This lower half-housing holds a 26-way ribbon plug, its cable clamp and two captive jackscrews; 4,000 are needed a year. From the plug's nose tip and the parting plane, the plug's 21.2 x 7.3 mm nose runs 4.5 mm back and its 24.8 x 9.1 mm body from there to 12.7 mm, and a clamp 22 mm long and 7.6 mm wide is centred at 33.5 mm, reaches 4.65 mm below the plane and passes on a 50 N pull, with a 9.5 mm sleeved cable behind it. The jackscrews, at ±15.63 mm, press forward with 400 N through 5.6 mm flanges at 23.8 mm, are 2.2 mm thick up to 13.5 mm, 1.9 mm up to 3.8 mm and 2.5 mm from there on, and must draw back 7.65 mm and stop; the cover brings M2 screws at 15.3 mm, ±12.5 mm, and 1.5 mm pegs at 21.5 mm, ±11 mm, and the room is 42 mm wide, 45 mm long and 10 mm deep.

The jackscrews decide whether plastic will do. Over a 2.4 mm bore, a 5.6 mm flange has 20 mm², so 400 N presses with 20 MPa, half of ABS's yield. Flame-retardant ABS is therefore moulded and needs no finish. Creep under that steady load is still to be tested.

The half is 37.2 mm wide and 7.2 mm deep, swelling to 8.8 mm under the cable. Walls are mostly 1.4 mm; the shoulders under the flanges have 2.4 mm.

A rib 1.6 mm thick crosses each jackscrew's path with a 2.1 mm bore. The waist slides in it, and the thread meets it after 7.65 mm. Other ribs carry the plug body and the clamp. Flats on the screw bosses, 0.07 to 0.11 mm behind the plug, take its thrust.

Hexagonal pockets underneath trap M2 nuts, so repeated opening does not wear a plastic thread. The cable entry is 9.1 mm, to grip the sleeve, and flares outward.

CAD program (build123d, mm):

```python
"""Plug base, drawn upside down: from the plug's nose tip on the parting plane, +X points forward and +Z down into this half."""

from functools import cache
from build123d import *

CABLE_D = 8.1
SLEEVE_T = 0.7
TAPE_T = 0.5  # braid folded back and wrapped in copper tape
SQUEEZE, BITE = 0.7, 0.2  # a side: a clamp flattens the taped leg and bites into it, by 20% in all
GRIP_R = CABLE_D / 2 + TAPE_T - SQUEEZE - BITE
PLAY, CLOSE, NIP = 0.15, 0.05, 0.04  # of what is laid into a moulding, guided by it or pressed into it
WALL = 1.4
SHUT_DRAFT = 3  # of the hoods' openings, where the core shuts on the cavity
PANEL_DEPTH = 0.3
PEG_D = 1.5
PEG_L = 1.5
RIBBON_NOSE, RIBBON_NOSE_L, RIBBON_BODY, RIBBON_DEPTH = (20.41, 6.5, 1.5, 15), 4.5, (24.8, 9.1), 12.7  # the standard gives the nose's inside
PLUG_DRAFT, PLUG_W, PLUG_H, PLUG_SHOULDER, PLUG_REAR = 1.5, 37.2, 7.2, -23.8, -39
WAIST_W, LOBE, LOBE_R, HUMP_W, HUMP_H, HUMP_RAMP, HUMP_PANEL = 23, (11, 25.2), 3.5, 15, 8.8, (-17.5, -22), (6, 9.5)
PLUG_SCREWS, PLUG_SEAT, NUT_SEAT = [(-15.3, y) for y in (-12.5, 12.5)], 5.2, 5.0
PLUG_PEGS, RIB, RIB_X, KEEPER, SHOULDER_WALL = [(-21.5, y) for y in (-11, 11)], 1.2, -6.9, 1.6, 2.4
ENTRY_D = CABLE_D + 2 * (SLEEVE_T - BITE)  # grips the sleeve
JACK_PITCH, JACK_THREAD, JACK_LEAD, JACK_THREAD_L, JACK_TURNS = 31.26, 2.5, 0.45, 8, 17  # draws back clear of through-tapped posts up to 3 high
JACK_SHANK = 2.2
JACK_FLANGE = (5.6, 0.7)
JACK_TIP = 4.2
JACK_STOP = JACK_TIP - JACK_THREAD_L - JACK_TURNS * JACK_LEAD
JACK_WAIST = 1.9
GRIP_X = PLUG_REAR + LOBE[0] / 2
GRIP_T = 1.0
EARTH_T = 0.5
FINGER_W = 4.2
HEEL = (-22.5, 5.5)


def top_edges(part):
    return part.edges().group_by(Axis.Z)[-1]


def slab(x0, x1, width, height, draft, edge=0.0, corner=0.0):
    """A drafted block on the parting plane of a hood."""
    with BuildPart() as block:
        with BuildSketch():
            with Locations(((x0 + x1) / 2, 0)):
                RectangleRounded(abs(x1 - x0), width, corner) if corner else Rectangle(abs(x1 - x0), width)
        extrude(amount=height, taper=draft)
        if edge:
            fillet(top_edges(block), edge)
    return block.part


def posts(places, d, z0, z1, draft):
    """Round bosses, pegs or cores, d across at z0 and narrowing toward z1."""
    with BuildPart() as pins:
        with BuildSketch(Plane.XY.offset(z0)):
            with Locations(places):
                Circle(d / 2)
        extrude(amount=z1 - z0, taper=draft)
    return pins.part


def channels(pitch, d, x0, x1):
    """Bores for a pair of locking screws, along the parting plane."""
    with BuildPart() as bores:
        with BuildSketch(Plane.YZ.offset(x0)):
            with GridLocations(pitch, 0, 2, 1):
                Circle(d / 2)
        extrude(amount=x1 - x0)
    return bores.part


def seats(pitch, d, x0, x1):
    """A hood half's share of two round pads, which take the draft off a face that a locking screw clamps."""
    with BuildPart() as pads:
        add(channels(pitch, d, x0, x1))
        split(bisect_by=Plane.XY)
    return pads.part


def ribs(x, pitch, size, ceiling, top):
    """A rib that hangs from a hood's ceiling down to top, or two that lie pitch apart."""
    with BuildPart() as rib:
        with BuildSketch(Plane.XY.offset(ceiling)):
            with Locations((x, 0)), GridLocations(0, pitch, 1, 2 if pitch else 1):
                Rectangle(*size)
        extrude(amount=top - ceiling, taper=0.6)
    return rib.part


def plug_neck(inset):
    """The waist, the lobes round the clamp and the hump over the cable: their outside, or with inset the room in them."""
    with BuildPart() as neck:
        with BuildSketch() as plan:
            with Locations((GRIP_X, 0)):
                RectangleRounded(LOBE[0] - 2 * inset, LOBE[1] - 2 * inset, LOBE_R - inset)
                Rectangle(HUMP_RAMP[0] - GRIP_X, WAIST_W - 2 * inset, align=(Align.MIN, Align.CENTER))
            fillet(plan.vertices().filter_by_position(Axis.X, GRIP_X + LOBE[0] / 2 - LOBE_R + 0.1, PLUG_SHOULDER), 1 + inset)
        extrude(amount=PLUG_H - inset, taper=PLUG_DRAFT)
        fillet(top_edges(neck).filter_by_position(Axis.X, PLUG_REAR, HUMP_RAMP[0] - 1), 1.6 - inset)
    with BuildPart() as hump:
        add(slab(PLUG_REAR + inset, HUMP_RAMP[0] + 2, HUMP_W - 2 * inset, HUMP_H - inset, PLUG_DRAFT, edge=2 - inset))
        ramp = Plane((HUMP_RAMP[0], 0, PLUG_H - inset), z_dir=(HUMP_H - PLUG_H, 0, HUMP_RAMP[0] - HUMP_RAMP[1]))
        split(bisect_by=ramp, keep=Keep.BOTTOM)
    return [neck.part, hump.part]


@cache
def plug_form(base):
    """The outside of a plug hood half, with pockets for nuts in the base and for screw heads in the cover."""
    with BuildPart() as form:
        add(slab(PLUG_SHOULDER, 0, PLUG_W, PLUG_H, PLUG_DRAFT, edge=0.5))
        add(plug_neck(0))
        add(seats(JACK_PITCH, JACK_FLANGE[0], PLUG_SHOULDER, PLUG_SHOULDER + 1))  # under the jackscrews' heads
        with BuildSketch(Plane.XY.offset(HUMP_H)):
            with Locations((GRIP_X, 0)):
                RectangleRounded(*HUMP_PANEL, 0.8)
        extrude(amount=-PANEL_DEPTH, taper=20, mode=Mode.SUBTRACT)
        with BuildSketch(Plane.XY.offset(PLUG_H)):
            with Locations(PLUG_SCREWS):
                RegularPolygon(2.03, 6, major_radius=False) if base else Circle(2.3)
        extrude(amount=(NUT_SEAT if base else PLUG_SEAT) - PLUG_H, taper=0.6, mode=Mode.SUBTRACT)
    return form.part


@cache
def plug_room(base):
    """The room in a plug hood half. It runs out through the openings and ends in leaning faces, on which the mould shuts."""
    ceiling, vault, face, play = PLUG_H - WALL, HUMP_H - WALL, -RIBBON_NOSE_L + PLAY, 0 if base else 2 * CLOSE
    with BuildPart() as room:
        add(slab(PLUG_SHOULDER + SHOULDER_WALL, face, PLUG_W - 2 * WALL, ceiling, PLUG_DRAFT, edge=0.4))
        add(plug_neck(WALL))
        add(posts(PLUG_SCREWS, 7, ceiling, RIBBON_BODY[1] / 2 - 0.25, PLUG_DRAFT), mode=Mode.SUBTRACT)  # pads under the screws' pockets
        fillet(room.edges().filter_by(GeomType.CIRCLE).filter_by(lambda e: abs(e.radius - 3.5) < 0.01), 0.4)
        add(posts(PLUG_SCREWS, 5.1, ceiling, 0, 1), mode=Mode.SUBTRACT)
        with BuildSketch(Plane.XY.offset(ceiling)):  # flats on the bosses take the insulator's thrust
            with Locations((-RIBBON_DEPTH - 0.05, 0)), GridLocations(0, RIBBON_BODY[0] - 2.2, 1, 2):
                Rectangle(2, 2.4, align=(Align.MAX, Align.CENTER))
        extrude(amount=-ceiling, taper=0.6, mode=Mode.SUBTRACT)
        add(posts(PLUG_PEGS, 3.8, ceiling, 0, PLUG_DRAFT), mode=Mode.SUBTRACT)
        for x, thickness in ((RIB_X, RIB), (JACK_STOP - KEEPER / 2, KEEPER)):  # ribs that centre the plug; the rear pair keeps the jackscrews
            add(ribs(x, RIBBON_BODY[0] + PLAY + 6, (thickness, 6), ceiling, 0), mode=Mode.SUBTRACT)
        add(ribs(RIB_X, RIBBON_BODY[0] - 4, (RIB, 5), ceiling, RIBBON_BODY[1] / 2 + play), mode=Mode.SUBTRACT)  # rests for the shell
        add(ribs(GRIP_X, 0, (RIB, 2 * FINGER_W), vault, GRIP_R + (GRIP_T if base else EARTH_T) + play), mode=Mode.SUBTRACT)  # rest for the clamp
        if not base:  # only in the cover: a rib that bears on an earthing spring
            add(ribs(HEEL[0], 0, (RIB, 2 * FINGER_W), vault, HEEL[1] + EARTH_T / 2 - NIP), mode=Mode.SUBTRACT)
        add(slab(face + RIB, 2, PLUG_W + 2, ceiling, SHUT_DRAFT))  # under the lip over the nose
        add(slab(face - 1, 0, RIBBON_NOSE[0] + 1.6, RIBBON_NOSE[1] / 2 + 0.7, PLUG_DRAFT))
        with BuildSketch(Plane.YZ.offset(PLUG_REAR + WALL / 2)) as entry:  # cable entry, flared outward
            Circle(ENTRY_D / 2)
        extrude(amount=WALL)
        extrude(entry.sketch, amount=-WALL, taper=-30)
        add(slab(PLUG_REAR - 0.5, 3, PLUG_W + 4, HUMP_H, SHUT_DRAFT), mode=Mode.INTERSECT)
    return room.part


base = True

with BuildPart() as half:
    add(plug_form(base))
    add(plug_room(base), mode=Mode.SUBTRACT)
    add(channels(JACK_PITCH, JACK_SHANK + 0.2, PLUG_SHOULDER, JACK_STOP - KEEPER), mode=Mode.SUBTRACT)
    add(channels(JACK_PITCH, JACK_WAIST + 0.2, JACK_STOP - KEEPER, JACK_STOP), mode=Mode.SUBTRACT)
    add(channels(JACK_PITCH, JACK_THREAD + 0.3, JACK_STOP, 0), mode=Mode.SUBTRACT)
    add(posts(PLUG_SCREWS, 2.4, 0, PLUG_SEAT, 1), mode=Mode.SUBTRACT)
    if base:
        add(posts(PLUG_PEGS, PEG_D + PLAY, 0, PEG_L + 0.3, PLUG_DRAFT), mode=Mode.SUBTRACT)
    else:
        add(posts(PLUG_PEGS, PEG_D, 0, -PEG_L, PLUG_DRAFT))

result = half.part
```
